A toy astronaut has two fixed arms that point forward, and a dog will pull at them with up to 70 N along their length.

Measure from the centre of the socket's floor, with the arm along −Y. The socket is round, 9.0 in diameter at the floor and slightly wider toward its mouth. A key stands in it on the lower side: 2.4 wide, 5.5 long, reaching in to 2.7 from the centre. A 2.6 x 10 thread-forming screw comes through the floor, which is 1.8 thick, on the centreline.

Keep the tip within 23 mm of the floor of the socket, because the arm swings down toward the ground with the body. It gets rinsed in warm water. Both sides take the same piece, so we need 200,000 a year.

The arm is a plain tapered stub, 20 long, 8.8 across at the root and 7.6 at its round tip. The taper lets it draw along its length from the mould. It is injection moulded in ABS, which takes a thread-forming screw directly.

The screw enters by 8.2, about 5.6 of it full thread. A 70 N pull loads that cylinder with 70 / (π x 2.6 x 5.6) = 1.5 MPa, so one screw is enough. The cored hole runs on to 3 from the tip, well past the screw, because a solid stub this thick would sink.

A keyway 5.8 long fits over the socket's key and keeps the arm from turning on its screw. About 1.5 of wall remains between keyway and hole.

The part in CadQuery (millimetres):

```python
"""Arm. Along -Y from its root."""

import math
import cadquery as cq

DRAFT = 0.75
SLOPE = math.tan(math.radians(DRAFT))
GAP = 0.1  # between mouldings that nest
RUN = 0.3  # chamfer at the root; the keyway's cutter also starts this far outside it
ARM_ROOT = -16.0
ARM_TIP = -36.0
ARM_ROOT_R, ARM_TIP_R = 4.4, 3.8
ARM_KEY_W, ARM_KEY_L, ARM_KEY_R = 2.4, 5.5, 2.7  # a key in each socket keeps the arm from turning on its screw
SCREW_D = 2.6
PILOT_D = 2.1


def spindle(profile, x=0.0, z=0.0):
    """A round body along Y through (x, z), from its (radius, y) corners."""
    corners = [(0, profile[0][1]), *profile, (0, profile[-1][1])]
    return (
        cq.Workplane("XY", origin=(x, 0, z))
        .polyline(corners)
        .close()
        .revolve(360, (0, 0, 0), (0, 1, 0))
    )


def block(x0, x1, z0, z1, y0, y1, taper=0.0):
    """A rectangle at y0 drawn along Y to y1; a negative taper widens it."""
    return (
        cq.Workplane("XZ", origin=(0, y0, 0))
        .center((x0 + x1) / 2, (z0 + z1) / 2)
        .rect(abs(x1 - x0), abs(z1 - z0))
        .extrude(y0 - y1, taper=taper)
    )


def arm_key(play):
    """The key in the bottom of an arm's socket, or with play its keyway in the arm; along -Y from the root."""
    half = ARM_KEY_W / 2 + play
    return block(-half, half, -ARM_ROOT_R - 1, play - ARM_KEY_R, RUN, -ARM_KEY_L - 3 * play, 2 * DRAFT)


def pilot(x, z, mouth, end):
    """The cored hole for a thread-forming screw, with its lead-in."""
    return spindle([(SCREW_D / 2 + GAP, mouth), (PILOT_D / 2, mouth - 0.5), (PILOT_D / 2 - (mouth - end) * SLOPE * 2 / 3, end)], x, z)


length = ARM_ROOT - ARM_TIP
arm = (
    cq.Workplane("XY")
    .moveTo(0, -length)
    .threePointArc(
        (ARM_TIP_R * math.sqrt(0.5), ARM_TIP_R - length - ARM_TIP_R * math.sqrt(0.5)),
        (ARM_TIP_R, ARM_TIP_R - length),
    )
    .lineTo(ARM_ROOT_R, -RUN)
    .lineTo(ARM_ROOT_R - RUN, 0)
    .lineTo(0, 0)
    .close()
    .revolve(360, (0, 0, 0), (0, 1, 0))
    .cut(pilot(0, 0, 0, 3 - length))
    .cut(arm_key(GAP))
)

result = arm
```
